Fingers lift a full kettle by this part, the lower half of its handle's grip. The worst lift is 120 N, upward.

Datum is the centre of the arc of a steel strap, 15 mm wide and 1.5 mm thick, whose underside has a radius of 117 mm. This part bears on that underside. An upper half, 23 to 26 mm wide, lies over the strap and spans 34° to each side of the middle. Seen from above, its end corners are rounded by 5 mm.

Two pan-head screws, 3 x 12 mm with heads 5.3 mm across, join the halves. They run parallel to the middle radius, 56.5 mm to each side of it, and must reach 6 mm past the strap into the upper half.

The lid's knob reaches up to 69 mm from the arc's centre; leave 30 mm for fingers. Steam, bare hands, 200,000 a year.

The load is pure compression: fingers push up, and the part pushes on the strap over its whole length. Phenolic takes that easily, stays cool enough to hold and moulds well, so it is compression-moulded in black phenolic. The mould parts on the arched upper face.

That face has the strap's own 117 mm radius. Below it the section is a rounded belly, 20 to 23 mm wide, which stays inside the upper half's outline. Its four end corners are rounded by 5 mm as well: square ones would stand up to 1.5 mm out past the upper half's, sharp to a bare hand. The belly's depth swells to about 12 mm a little off the middle to fill the fingers, and leaves about 37 mm above the knob. A long, shallow recess runs along the underside.

The screw seats lie 98.3 mm above the datum. That leaves about 4 mm of phenolic under the strap and puts 6 mm of screw into the upper half. The heads sit in bores of about 6 mm near the grip's ends, beyond the fingers. The belly's sections are 7 mm deep beside the seat at x = +56.5 and 6.5 mm beside the one at x = -56.5, and the loft swells past them towards the ends. On the side towards the fingers the bores are thus about 5 mm and 3 mm deep, so that the 2 mm high heads are sunk there too. The first has depth to spare; in a belly 0.7 mm shallower at the second, its head would lie about flush. Bores and 3.3 mm screw holes taper slightly so that the mould's pins draw out.

The part in FreeCAD (millimetres):

```python
"""Grip belly."""

import FreeCAD as App
import Part
from FreeCAD import Vector

STRAP_W = 15
ARCH_R = 117
GRIP_SPAN = 68
GRIP_CORNER = 5
GRIP_TOP = [(25, 6.5), (25.5, 9.2), (26, 9.6), (26, 9.7), (26, 9.9), (26, 10.2), (26, 10.5), (26, 10.6), (25.5, 10.4), (25, 10), (24, 9.1), (23, 6.3)]  # width, height
GRIP_BELLY = [(22.5, 5.7), (23, 6.5), (23, 3.5), (23, 5), (23, 7.5), (23, 9.5), (23, 11.5), (23, 12), (22.5, 10.5), (22, 6), (21.5, 7), (20, 6)]  # width, depth; the ends are deep enough to sink the screws' heads
RECESS_LEAN, RECESS_L, RECESS_R, RECESS_AXIS = 9, 60, 5, 103.5  # long hollow under the belly
SCREW_X, SCREW_Z = 56.5, 98.3  # seats of two screws in the belly's end bosses; they cut their threads in the solid of the top
SCREW_L = 12
SCREW_HOLE = 3.3
SCREW_BORE = 5.8
SCREW_SEATS = [Vector(side * SCREW_X, 0, SCREW_Z) for side in (-1, 1)]


def across_grip(k):
    """The plane of the grip's k-th section: x across, y away from the arch's centre."""
    upright = App.Rotation(Vector(1, 1, 1), 120)  # x to y, y to z
    lean = App.Rotation(Vector(0, 1, 0), GRIP_SPAN * (k / (len(GRIP_TOP) - 1) - 0.5))
    return App.Placement(Vector(0, 0, 0), lean.multiply(upright))


sections = []
for k, (width, depth) in enumerate(GRIP_BELLY):
    w, top, low = width / 2, ARCH_R + 0.5, ARCH_R - depth
    plane = across_grip(k)
    poles = [
        plane.multVec(Vector(x, y, 0))
        for x, y in [(w, top), (w - 1, low - (top - low) / 3), (1 - w, low - (top - low) / 3), (-w, top)]
    ]
    curve = Part.BezierCurve()
    curve.setPoles(poles)
    sections.append(Part.Wire([Part.LineSegment(poles[-1], poles[0]).toShape(), curve.toShape()]))

belly = Part.makeLoft(sections, True, False, False, 8)
belly = belly.common(Part.makeCylinder(ARCH_R, 2 * STRAP_W, Vector(0, -STRAP_W, 0), Vector(0, 1, 0)))

for side, (width, _) in ((-1, GRIP_BELLY[0]), (1, GRIP_BELLY[-1])):  # round the end corners, as the top's are
    inside = Part.makeBox(
        4 * GRIP_CORNER, width + 1, 4 * ARCH_R, Vector(-2 * GRIP_CORNER, -(width + 1) / 2, -2 * ARCH_R)
    )
    inside = inside.makeFillet(GRIP_CORNER, [e for e in inside.Edges if e.BoundBox.ZLength > ARCH_R])
    inside = inside.translated(Vector(-side * (2 * GRIP_CORNER + 0.1), 0, 0))  # the ends stay 0.1 short of the top's
    outside = Part.makeBox(
        2 * GRIP_CORNER, 2 * width, 3 * ARCH_R, Vector(-GRIP_CORNER, -width, -1.5 * ARCH_R)
    ).cut(inside)
    belly = belly.cut(outside.rotated(Vector(0, 0, 0), Vector(0, 1, 0), side * GRIP_SPAN / 2))

start, end = Vector(-RECESS_L / 2, 0, 0), Vector(RECESS_L / 2, 0, 0)
profile = Part.Wire([
    Part.Arc(start, Vector(0, RECESS_R, 0), end).toShape(),
    Part.LineSegment(end, start).toShape(),
])
hollow = Part.Face(profile).revolve(Vector(0, 0, 0), Vector(1, 0, 0), 360)
hollow = hollow.rotated(Vector(0, 0, 0), Vector(0, 1, 0), RECESS_LEAN).translated(Vector(0, 0, RECESS_AXIS))
belly = belly.cut(hollow)

bore = Part.makeCone(SCREW_BORE / 2 + 0.2, SCREW_BORE / 2, SCREW_L, Vector(0, 0, -SCREW_L))  # for the screw's head
screw = bore.fuse(Part.makeCone(SCREW_HOLE / 2, SCREW_HOLE / 2 + 0.1, SCREW_L))
for seat in SCREW_SEATS:
    belly = belly.cut(screw.translated(seat))

result = belly
Part.show(result)
```
